- A cloth-covered wing needs a member that ties its ribs and rim to the single spar, 0.7 m out from the root.
- Datum: the spar's line, in the plane of the rim. The part runs square to the spar, behind the cloth.
- Spar: 20 mm tube, axis 14 mm behind the datum.
- Rim: 8 mm rod, crossed 241 mm above and 355 mm below the spar.
- Ribs: 6 mm rods, crossing at +121, +31, -97 and -205 mm. Their undersides lie 0.9, 0.5, 1.2 and 1.5 mm behind the datum.
- Load: about 100 N spread along it in a 25 m/s gust, square to the wing.
- Every kilogram here swings with the wing.
- 40 a year, outdoors.

Wind pushes square to the cloth, so the brace is a plate on edge, deep in that direction and thin across it. It is laser-cut from 4 mm S355, about 600 mm long, and welded in.

It is threaded on the spar through a 20.2 mm hole, with 6 mm of metal before and behind. That makes it 32 mm deep where bending is greatest. The longer arm carries some 60 N at 178 mm, or 11 N m. Over 520 mm³ beside the hole, that is 21 MPa.

Toward the ends it tapers to 8 mm, since little bending is left there and weight far from the spar is wasted. The front edge runs straight between the ribs' undersides and rises only over the spar's hole, so each rib lies on it for welding. A 15 mm step at each end drops behind the rim's rod.

CAD program (CadQuery, mm):

```python
"""Forewing brace."""

import math
import cadquery as cq

Z = cq.Vector(0, 0, 1)
SADDLE_PLAY = 0.2
SHAFT_D = 30
ROOT_T = 8
ROOT_U = SHAFT_D / 2 + ROOT_T
FOREWING = [(40, 70, 0), (610, 527, 620), (985, 552, 470), (1215, 422, 45), (1193, 346, 35), (955, 353, 50), (922, -45, 110), (745, -82, 220), (560, -6, 500), (46, 2, 0)]
RIM_D = 8
RIB_D = 6
FAN_T = 2.5
SPAR_D = 26.9
PIPE_WALL = 3.2
TIP_D = 20
TIP_BACK = (RIM_D + TIP_D) / 2  # the tip crosses behind the rim
SPAR_BACK = TIP_BACK + (SPAR_D - 2 * PIPE_WALL - TIP_D) / 2  # and lies against the front of the spar's bore
FAN_BACK = SPAR_D / 2 - SPAR_BACK
BRACE_AT, BRACE_T, BRACE_WEB, BRACE_END = 700, 4, 6, (15, 8)  # a cross brace behind the cloth ties ribs and rim to the spar
RIB_PROUD, RIB_LAP, RIB_TIP = FAN_BACK + FAN_T + RIB_D / 2, 38, 0.5  # the ribs lie on the fan plate and show as veins, which sink toward the rim
WINGS = {  # the spar's root height and angle; centre, bearings and radii of the ribs' fan
    "fore": dict(rim=FOREWING, root=11, angle=21, focus=(-10, 18), ribs=(29, 22, 12, 4), fan=(165, 215)),
}


def sin(degrees):
    return math.sin(math.radians(degrees))


def cos(degrees):
    return math.cos(math.radians(degrees))


def bent(corners):
    """The straights and arcs of a rod through corners (x, y, bend radius): (start, end) or (start, middle, end)."""
    points, runs = [cq.Vector(x, y) for x, y, _ in corners], []
    here = points[0]
    for a, b, c, (_, _, r) in zip(points, points[1:], points[2:], corners[1:]):
        u, v = (b - a).normalized(), (c - b).normalized()
        half = math.degrees(u.getAngle(v)) / 2
        reach = r * sin(half) / cos(half)
        runs += [(here, b - u * reach), (b - u * reach, b + (v - u).normalized() * (r / cos(half) - r), b + v * reach)]
        here = b + v * reach
    return runs + [(here, points[-1])]


def course(corners):
    return cq.Wire.assembleEdges([cq.Edge.makeLine(*run) if len(run) == 2 else cq.Edge.makeThreePointArc(*run) for run in bent(corners)])


def meets_rim(wing, start, angle, short=0):
    """How far a line runs until it is short of the rim's middle."""
    rim, way = course(WINGS[wing]["rim"]), cq.Vector(cos(angle), sin(angle))
    run = 100
    while (gap := rim.distance(cq.Vertex.makeVertex(*(start + way * run).toTuple())) - short) > 0.005:
        run += gap
    return run


def ribs(wing):
    """Each rib's tip and direction: it runs from the rim back to the fan plate."""
    w, found = WINGS[wing], []
    for angle in w["ribs"]:
        way = cq.Vector(cos(angle), sin(angle))
        start = cq.Vector(*w["focus"]) + way * (w["fan"][1] - RIB_LAP)
        run = meets_rim(wing, start, angle, RIM_D / 2)
        back = (Z * (RIB_PROUD - RIB_TIP) - way * (run - RIB_LAP)).normalized()
        found.append((start + way * run + Z * RIB_TIP, back))
    return found


def spar_line(wing):
    """Start and direction of the spar, seen from the front."""
    w = WINGS[wing]
    return cq.Vector(ROOT_U, w["root"]), cq.Vector(cos(w["angle"]), sin(w["angle"]))


def brace_plane(wing, offset=0):
    """The brace stands on edge, square to the spar: x runs up across the wing, y forward to the cloth."""
    start, way = spar_line(wing)
    return cq.Plane(start + way * (BRACE_AT + offset), xDir=Z.cross(way), normal=way)


def crossing(plane, start, way):
    """Where a line passes through the plane, in the plane's coordinates."""
    run = (plane.origin - start).dot(plane.zDir) / way.dot(plane.zDir)
    return plane.toLocalCoords(start + way * run)


wing = "fore"

step, depth = BRACE_END
middle, bore = brace_plane(wing, BRACE_T / 2), TIP_D / 2 + SADDLE_PLAY / 2
low, high = (side * round(meets_rim(wing, middle.origin, WINGS[wing]["angle"] + side * 90) + 2) for side in (-1, 1))
seats = [crossing(middle, tip, back) for tip, back in ribs(wing)]
crown = sorted([(0, bore + BRACE_WEB - TIP_BACK), *((p.x, p.y - RIB_D / 2) for p in seats if low + 2 * step < p.x < high - 2 * step)])
under, keel = -RIM_D / 2, -TIP_BACK - bore - BRACE_WEB
brace = (
    cq.Workplane("XY")
    .polyline([(low, under - depth), (0, keel), (high, under - depth), (high, under), (high - step, under), *reversed(crown), (low + step, under), (low, under)])
    .close()
    .moveTo(0, -TIP_BACK)
    .circle(bore)
    .extrude(BRACE_T)
)

result = brace
```
